Front cover of the push-button unit on a toy robot's chest; 30,000 a year. Datum: the unit's axis, z forward from its back.

The housing behind ends at z = 11.3 in a hexagon 27.6 mm across flats, with corners at 30, 90, 150 degrees and so on. Three of its fingers, 16.4 mm wide, stand forward to z = 18.5 along the flats at 60, 180 and 300 degrees, their inner faces 13.9 mm from the axis. Two 2.2 × 6.5 mm thread-forming screws come through it from behind at 11 mm radius, at 30 and 210 degrees, with their tips at z = 15.7.

The button inside is 15 mm across with a 16.8 mm flange, whose front face rests at z = 16.3. The cover keeps the button in and guides it but must never hold it down. The button's crown is at z = 20 and should stand proud. Children press hard and off centre.

The cover continues the housing's hexagon forward from z = 11.3 to 18.2, just short of the finger tips. I mould it in ABS with 1.6 mm walls, which puts the inside of its front at z = 16.6. That is 0.3 mm ahead of the resting flange, so the switch is never preloaded. The hole is 15.4 mm, which gives the button 0.2 mm a side as a guide and still leaves 0.7 mm of flange behind the edge to keep it in.

The screws come at two corners. A round boss there would leave a thin slit between itself and the wall, which is weak steel in the tool. I run each boss on into its corner instead. Its inner end stops 8.7 mm from the axis, clear of the flange. Pilots are 1.76 mm and go to z = 17, beyond the screw tips, so the screws cannot bottom.

The sides draw in slightly toward the front for draft, and the front edge is rounded by 0.6 mm.

The model, in CadQuery:

```python
"""Sensor cap."""

import math
import cadquery as cq

DRAFT = 0.7
WALL = 1.6
PILOT = 1.76
BOSS = 4.5
RUN = 0.2  # play of the button in its hole, a side
SENSOR_FLATS = 27.6
SENSOR_FLANGE = 10.1, 11.3
SENSOR_FRONT = 18.2
SENSOR_SCREW_R = 11
SENSOR_SCREW_ANGLES = 30, 210
BUTTON = 15


def slope(height, degrees=DRAFT):
    return height * math.tan(math.radians(degrees))


def polar(length, degrees, start=(0, 0)):
    return start[0] + length * math.cos(math.radians(degrees)), start[1] + length * math.sin(math.radians(degrees))


def rounded(width, height, corner, grow=0.0):
    return cq.Sketch().rect(width + 2 * grow, height + 2 * grow).vertices().fillet(max(corner + grow, 0.5))


def drafted(outline, root, tip, edge=0.0, degrees=DRAFT):
    """The outline at z = root, drawn in by the draft toward z = tip, where its edge is rounded."""
    body = cq.Workplane("XY").placeSketch(outline).extrude(abs(tip - root), taper=degrees)
    if edge > 0:
        body = body.faces(">Z").edges().fillet(edge)
    if tip < root:
        body = body.mirror("XY")
    return body.translate((0, 0, root))


def corner_boss(length, width, root, tip):
    """A screw boss that runs on into a corner of its shell, so that no slit is left between them."""
    return drafted(rounded(length, width, BOSS / 2 - 0.2, slope(abs(tip - root))), root, tip)


SENSOR_SCREWS = [polar(SENSOR_SCREW_R, angle) for angle in SENSOR_SCREW_ANGLES]


def hexagon(inset=0.0):
    radius = (SENSOR_FLATS / 2 - inset) / math.cos(math.radians(30))
    corners = [polar(radius, 30 + 60 * i) for i in range(6)]
    return cq.Sketch().polygon(corners + corners[:1]).vertices().fillet(max(2 - inset, 0.5))


seam, inner = SENSOR_FLANGE[1], SENSOR_FRONT - WALL
boss = corner_boss(2 * BOSS, BOSS, inner + 0.2, seam).translate((SENSOR_SCREW_R + BOSS / 2, 0, 0))
within = cq.Workplane("XY").placeSketch(hexagon(WALL / 2)).extrude(SENSOR_FRONT)
pilots = (
    cq.Workplane("XY", origin=(0, 0, seam))
    .pushPoints(SENSOR_SCREWS)
    .circle(PILOT / 2)
    .extrude(inner + 0.4 - seam, taper=DRAFT)
)
button_hole = cq.Workplane("XY").circle(BUTTON / 2 + RUN).extrude(2 * SENSOR_FRONT)

cap = drafted(hexagon(), seam, SENSOR_FRONT, 0.6).cut(drafted(hexagon(WALL), seam, inner))
for angle in SENSOR_SCREW_ANGLES:
    cap = cap.union(boss.rotate((0, 0, 0), (0, 0, 1), angle).intersect(within))
cap = cap.cut(pilots).cut(button_hole)

result = cap
```
